- The sloping operator's face of a bench machine, welded to the case; 200 needed yearly.
- Datum: x from the centre plane, y back from the front lip, z up from the bench.
- It covers the case from x = -310 to 310. The side walls' top edges climb at 49° and carry it so that its upper face runs from the lip at z = 50 to the deck at z = 175; the walls' front corners have a 30 mm radius in plan.
- Deck plates begin at y = 135.5, top at z = 175.
- It holds a touch panel with a 202 x 150 mm bezel and a 192 x 138 mm cut-out.
- It also holds three 22 mm push buttons with 25 mm bezels and a 22 mm stop button with a 40 mm head. Each needs a 22.3 mm hole.
- The stop must be easy to hit without touching a button. Operators push with one hand.

One piece of 1.5 mm DC01 sheet does the whole face: laser-cut with its openings, then folded once by 49°. The slope is 125 / sin 49° = 166 mm long, so the 150 mm bezel fits with 8 mm above and below it. The cut-out leaves two strips nearly 14 mm wide.

The panel sits left of centre at x = -106. That frees the right half for the buttons, in one row 101 mm up the slope at x = 50, 110 and 170. The stop is at x = 250, a wider 80 mm from its neighbour, so a hand finds it alone.

Behind the fold a flat strip 26 mm deep runs to y = 135 and leaves a 0.5 mm seam to the deck. The front corners are cut as ellipses of 30 by 45.7 mm on the slope, because these show as a 30 mm radius in plan and follow the walls.

The part in build123d (millimetres):

```python
"""Console."""

import math
from build123d import *

SHEET = 1.5
BEND_R = 1.5
SIDES = (-1, 1)
BASE_W = 620
DECK_Z = 175
LIP_Z = 50
SLOPE = 49
CORNER_R = 30
DECK_Y = 135
WALL_X = BASE_W / 2
SLOPE_L = (DECK_Z - LIP_Z) / math.sin(math.radians(SLOPE))
KNEE_Y = SLOPE_L * math.cos(math.radians(SLOPE))
CONSOLE = Pos(0, 0, LIP_Z) * Rot(SLOPE, 0, 0)
SCREEN_AT = (-106, SLOPE_L / 2)
SCREEN_CUTOUT = (192, 138)
BUTTON_ROW, BUTTON_X, BUTTON_PITCH, STOP_X, BUTTON_D = 101, 50, 60, 250, 22  # IEC 60947-5-1: 22.3 holes
BUTTONS = [(BUTTON_X + k * BUTTON_PITCH, BUTTON_ROW) for k in range(3)]
PANEL_PLAY = 0.3


def mid(ends):
    return (ends[0] + ends[1]) / 2


def patch(x, y, radius=0, mode=Mode.ADD):
    """A rectangle between two pairs of coordinates, in the open sketch."""
    with Locations((mid(x), mid(y))):
        if radius:
            RectangleRounded(abs(x[1] - x[0]), abs(y[1] - y[0]), radius, mode=mode)
        else:
            Rectangle(abs(x[1] - x[0]), abs(y[1] - y[0]), mode=mode)


def folded(points, t=SHEET, r=BEND_R):
    """The section of a bent sheet: one face runs through the points, and the metal lies on its left."""
    face = [Vector(*p) for p in points]
    normals = [Vector(0, 0, 1).cross(b - a).normalized() for a, b in zip(face, face[1:])]
    pairs = list(zip([normals[0], *normals], [*normals, normals[-1]]))
    other = [p + (m + n) * (t / (1 + m.dot(n))) for p, (m, n) in zip(face, pairs)]
    with BuildSketch() as section:
        Polygon(*face, *other[::-1], align=None)
        for p, q, (m, n) in list(zip(face, other, pairs))[1:-1]:
            outer, inner = (p, q) if m.cross(n).Z > 0 else (q, p)
            fillet(section.vertices().sort_by_distance(inner)[0], r)
            fillet(section.vertices().sort_by_distance(outer)[0], r + t)
    return section.sketch


rise = CORNER_R / math.cos(math.radians(SLOPE))
with BuildPart() as console:
    extrude(Plane.YZ * folded([(DECK_Y, DECK_Z), (KNEE_Y, DECK_Z), (0, LIP_Z)]), WALL_X, both=True)
    with BuildSketch(Plane(CONSOLE)):
        for side in SIDES:
            patch((side * (WALL_X - CORNER_R), side * (WALL_X + 1)), (-1, rise))
            with Locations((side * (WALL_X - CORNER_R), rise)):
                Ellipse(CORNER_R, rise, mode=Mode.SUBTRACT)
        with Locations(SCREEN_AT):
            Rectangle(*SCREEN_CUTOUT)
        with Locations(*BUTTONS, (STOP_X, BUTTON_ROW)):
            Circle((BUTTON_D + PANEL_PLAY) / 2)
    extrude(amount=2 * SHEET, both=True, mode=Mode.SUBTRACT)

result = console.part
```
